In the tap switch, each lead from the high-voltage coil ends at a contact pin. A copper ring presses between two neighbouring pins and joins them. There are 18 pins a switch, so 18,000 a year.

The pins hang from a plastic rim 4 thick, with 5.1 holes on a radius of 56, in three groups of six, 17.5 apart in a group. Depths are from the rim's underside.
- Ring: 36 in diameter, touching the pins from 6 to 18. A spring pushes it outward with 12 N, shared by two pins. It slides from pair to pair.
- Rotor under the rings: radius 47, underside at 21. It turns, so lead and lug must stay clear of it.
- Lead: ring lug for M5, fitted from below.

Current is 14.4 A, or 320 A in a fault. The switch is only moved dead. Up to 577 V stands between neighbouring pins of a group. They work in oil at up to 100 °C and may stay in one position for years.

A contact that rests for years under a light spring needs a surface that stays conductive. Each pin gets only 12/(2 x 0.92) = 6.5 N, because the ring wedges between two of them. I therefore silver plate the pins. The body is brass, turned from drawn bar in one piece with its stud.

The body is round, 10 in diameter, so the ring can slide over it from either side. It leaves 7.5 mm of oil to the next pin, and 4 mm to the rotor's edge.

It is 24 long. The ring's track ends at 18 and the rotor at 21, so lug and screw sit 3 mm below anything that turns. An M5 thread, 9 deep, takes the lead's screw there.

On top an M5 stud, 12 long, passes through the 4 mm rim and leaves 8 for washers and nut. The body's shoulder bears on the rim and keeps the pin upright.

The part in FreeCAD (millimetres):

```python
"""Fixed contact. Its stud goes up through the base; the tap lead is screwed to its lower end."""

import FreeCAD as App
import Part
from FreeCAD import Vector

PITCH = {4: 0.7, 5: 0.8, 6: 1, 10: 1.5, 12: 1.75, 16: 2, 20: 2.5}
EDGE, DRILL_POINT = 0.5, 0.3  # the chamfer on turned edges; a drill's cone, in diameters
CONTACT_D = 10
CONTACT_L = 24
CONTACT_STUD_L = 12
CONTACT_THREAD_D = 5
CONTACT_THREAD_L = 9
FLIP = App.Rotation(Vector(1, 0, 0), 180)


def tapped_hole(size, depth):
    """A blind thread with the core hole under it. Its mouth lies on z = 0."""
    core, floor = size - PITCH[size], -depth - 2 * PITCH[size]
    point = DRILL_POINT * core
    thread = Part.makeCylinder(size / 2, depth, Vector(0, 0, -depth))
    core_hole = Part.makeCylinder(core / 2, -depth - floor, Vector(0, 0, floor))
    tip = Part.makeCone(0, core / 2, point, Vector(0, 0, floor - point))
    return thread.multiFuse([core_hole, tip]).removeSplitter()


def rim_at(part, diameter, z):
    """The round edge of that diameter at that height."""
    return [
        edge
        for edge in part.Edges
        if isinstance(edge.Curve, Part.Circle)
        and abs(2 * edge.Curve.Radius - diameter) + abs(edge.Curve.Center.z - z) < 1e-4
    ]


stud = Part.makeCylinder(CONTACT_THREAD_D / 2, CONTACT_STUD_L)
body = Part.makeCylinder(CONTACT_D / 2, CONTACT_L, Vector(0, 0, -CONTACT_L))
contact = body.fuse(stud).removeSplitter()
contact = contact.makeChamfer(EDGE, rim_at(contact, CONTACT_THREAD_D, CONTACT_STUD_L) + rim_at(contact, CONTACT_D, -CONTACT_L))

hole = tapped_hole(CONTACT_THREAD_D, CONTACT_THREAD_L)
hole.Placement = App.Placement(Vector(0, 0, -CONTACT_L), FLIP)
contact = contact.cut(hole)

result = contact
Part.show(result)
```
